On the inside of a cabinet door, this part gives the lock something to grip and a magnet something to hold. Measure across the door from its hinge axis, inward from the same axis, and up from half height. The 2 mm skin's inner face is at -6 mm inward. A door pull's cup, 44 x 86 mm, comes through the skin centred at 300 mm across, with M4 studs at 306 mm, 52 mm up and down. Two M4 weld studs, 5.5 mm across at the foot, stand on the skin at 339 mm across, 20 mm up and down; each takes a 12 mm washer and a nut. The lock's 8 mm thick claw turns about an upright axis at 354 mm across and 62 mm inward, and hooks in at 32 to 38 mm inward. The magnet, 16 mm across, faces the skin at 333 mm across and -3.7 mm inward. The door may hang 4 mm high or low. Someone may tug the locked door with 300 N. 80 a year, in damp air.

The magnet needs a magnetic metal and damp air a stainless one, so the part is cut from 2 mm 430 sheet and bent once.

The plate frames the pull's cup and shares its two studs, so a tug on the pull goes straight into the plate. Two more holes, near the bend, fix it to the skin close to the lock. Between those two holes the plate stays whole, and the magnet faces it there with 0.3 mm of air.

A tongue 24 mm wide is bent inward and ends at 44 mm. Its window is 16 mm high for the 8 mm claw, which gives the 4 mm of play each way, and runs from 30 to 38 mm inward. Of the 300 N, 300 x 306 / 354 = 259 N reaches the claw. The bar that closes the window, 6 mm deep and 2 mm thick, takes it in bending: 259 x 20 / 4 / 12 mm³ = 108 MPa at most, well below the steel's yield.

On an open door the tongue's two end corners stand 50 mm in from the skin, where a hand reaches past them, and square ones could cut it. So both are rounded to 3 mm, and the tongue's edges are deburred. The rounding starts 9 mm above and below the tongue's middle. The window and the claw, with its play, reach only 8 mm, so the bar keeps its full 6 mm across the window.

The model, in CadQuery:

```python
"""Striker."""

import math
import cadquery as cq

SHEET = 2
SIDES = (-1, 1)  # below and above half height
CLEAR = {3: 3.4, 4: 4.5, 5: 5.5, 6: 6.6, 8: 9}  # clearance holes by thread
DOOR_W = 377.5
HINGE_IN = 8
MEET_GAP = 1.5
HINGE_SPAN = MEET_GAP + DOOR_W - HINGE_IN
PULL_MOUTH = (28, 82)
PULL_X = HINGE_SPAN - 65
PULL_STUD = 52
PULL_WALL = 2
PULL_UNDERCUT = 12
TONGUE_X = HINGE_SPAN - 17
CLAW_Y = 62
CLAW_HALF, TONGUE_HALF, TONGUE_PLAY = 4, 12, 4  # the door may hang this much high or low
STRIKER_STUDS = [(TONGUE_X - 15, s * 20) for s in SIDES]

SKIN_IN = SHEET - HINGE_IN
PULL_CUP = (PULL_MOUTH[0] + PULL_UNDERCUT + 2 * PULL_WALL, PULL_MOUTH[1] + 2 * PULL_WALL)
CUP_X = PULL_X - PULL_UNDERCUT / 2

x, half, face = TONGUE_X - SHEET / 2 - SHEET, TONGUE_HALF, SKIN_IN + SHEET
side = [(x, half), (x - 2, half), (x - 2, 27), (PULL_X + 24, 61), (PULL_X - 24 - PULL_UNDERCUT, 61)]


def corners(v):
    """Picks the edges at height v above and below half height."""
    return lambda e: abs(abs(e.Center().z) - v) < 0.01


sheet = cq.Workplane("XZ", origin=(0, face, 0))
plate = sheet.polyline(side + [(u, -v) for u, v in side[::-1]]).close().extrude(SHEET)
plate = plate.edges("|Y").filter(corners(61)).fillet(4)
plate = plate.edges("|Y").filter(corners(27)).fillet(3)
plate = plate.edges("|Y").filter(corners(half)).filter(lambda e: e.Center().x < x - 1).fillet(0.9)

# the tongue, bent up from the plate's edge
r_in, r_out = SHEET, 2 * SHEET
bend_y = face + r_in
tip_y = CLAW_Y - 18
c = math.sqrt(0.5)
tongue = (
    cq.Workplane("XY", origin=(0, 0, -half))
    .moveTo(x, face)
    .threePointArc((x + r_in * c, bend_y - r_in * c), (x + r_in, bend_y))
    .lineTo(x + r_in, tip_y)
    .lineTo(x + r_out, tip_y)
    .lineTo(x + r_out, bend_y)
    .threePointArc((x + r_out * c, bend_y - r_out * c), (x, SKIN_IN))
    .close()
    .extrude(2 * half)
    .edges("|X and >Y")
    .fillet(3)  # the tongue's end corners, as a hand reaches past them; its edges are deburred
)

claw_slot = cq.Workplane("XY").box(2 * SHEET, 8, 2 * (CLAW_HALF + TONGUE_PLAY)).translate((x + SHEET, CLAW_Y - 28, 0))
cup_opening = (
    cq.Workplane("XZ", origin=(CUP_X, face, 0))
    .rect(PULL_CUP[0] + 1, PULL_CUP[1] + 1)
    .extrude(SHEET)
    .edges("|Y")
    .fillet(3)
)

part = plate.union(tongue).cut(claw_slot).cut(cup_opening)
part = part.cut(sheet.pushPoints([(PULL_X, s * PULL_STUD) for s in SIDES]).circle(CLEAR[4] / 2).extrude(SHEET))
part = part.cut(sheet.pushPoints(STRIKER_STUDS).circle(6 / 2).extrude(SHEET))

result = part
```
